In our fermenter a silicone membrane seals the moving mixer. This part clamps the membrane's centre against the mixer's core and carries the hollow shaft below. Air passes down through all three.

Depths and heights are from the core's flat lower face. The core is 17.8 mm in diameter, and a 0.5 mm chamfer leaves this face 16.8 mm across. The core has a recess 14.5 mm wide and 1.5 mm deep, then an M8 x 1 internal thread up to 14 mm, and an air bore of 4 mm. The membrane is 1.5 mm thick, with a 10.8 mm hole. Round the hole a bead stands up into the recess, making it 3.0 mm thick there. Its 1.5 mm should be squeezed by a fifth, and never more, however hard the joint is tightened.

The shaft is a 316L tube, 6 mm outside and 4 mm inside, with its top 4.2 mm below the datum. That joint is permanent and airtight. The shaft pulls and pushes with up to 36 N at 20 Hz.

Culture contact, steam at 121 °C, 200 a year; the membrane is changed with spanners.

Silicone needs a set gap, not a set torque. A 10 mm collar therefore passes through the membrane's hole and seats on the floor of the core's recess. It is 2.7 mm high, which leaves 1.2 mm for the 1.5 mm membrane and 2.7 mm for the 3.0 mm bead. Further tightening loads only steel.

At 5 N m the M8 x 1 thread clamps with about 5000 / (0.2 × 8) = 3.1 kN, so the shaft's 36 N cannot open the joint. A relief under the thread lets the collar seat fully.

An 18 mm plate, 3 mm thick, supports the membrane, and its edge is chamfered where the silicone flexes away.

Below is a 12 mm boss with a socket 6.1 mm wide and 6 mm deep. It centres the shaft for welding, but does not hold it straight: 0.1 mm of play over 6 mm lets the 280 mm tube lean by up to 274 × 0.1 / 6 = 4.6 mm at its far end. A jig must therefore keep the two in line while they are welded. The boss's 10 mm flats take the spanner. The 4 mm bore continues the shaft's own.

The part is turned from 316L, which resists the culture and welds well to the tube.

The part in build123d (millimetres):

```python
"""Retainer; z = 0 is the plate's upper face, 1.2 mm below the core's lower face, and z points up."""

from build123d import *

MEMBRANE_GAP = 1.2
RETAINER_THREAD = (8, 1)
BEAD_H = 1.5
RETAINER_FLATS = 10
COLLAR_H = MEMBRANE_GAP + BEAD_H
CUT = Mode.SUBTRACT


def outline(points, plane=Plane.XY):
    """A sketch through (u, v) points; a third number rounds that corner."""
    with BuildSketch(plane, mode=Mode.PRIVATE) as sketch:
        Polygon(*[p[:2] for p in points], align=None)
        for u, v, radius in (p for p in points if len(p) == 3):
            fillet(sketch.vertices().sort_by_distance((u, v))[0], radius)
    return sketch.sketch


def turn(*points, at=Location(), mode=Mode.ADD):
    revolve(at * outline(points, Plane.XZ), Axis(at), mode=mode)


def block(x, y, start, end, mode=Mode.ADD):
    with Locations((0, 0, (start + end) / 2)):
        Box(x, y, abs(end - start), mode=mode)


def flats(across, start, end, angle=0):
    with PolarLocations(across / 2 + 2, 2, angle):
        block(4, 2 * across, start, end, CUT)


r = RETAINER_THREAD[0] / 2
with BuildPart() as retainer:
    turn((2, 13.2), (r - 0.7, 13.2), (r, 12.5), (r, COLLAR_H + 2), (r - 0.7, COLLAR_H + 2), (r - 0.7, COLLAR_H), (5, COLLAR_H), (5, 0),
         (8.5, 0), (9, -0.5), (9, -3), (6, -3), (6, -9), (3.05, -9), (3.05, -3), (2, -3))
    flats(RETAINER_FLATS, -9, -3)

result = retainer.part
```
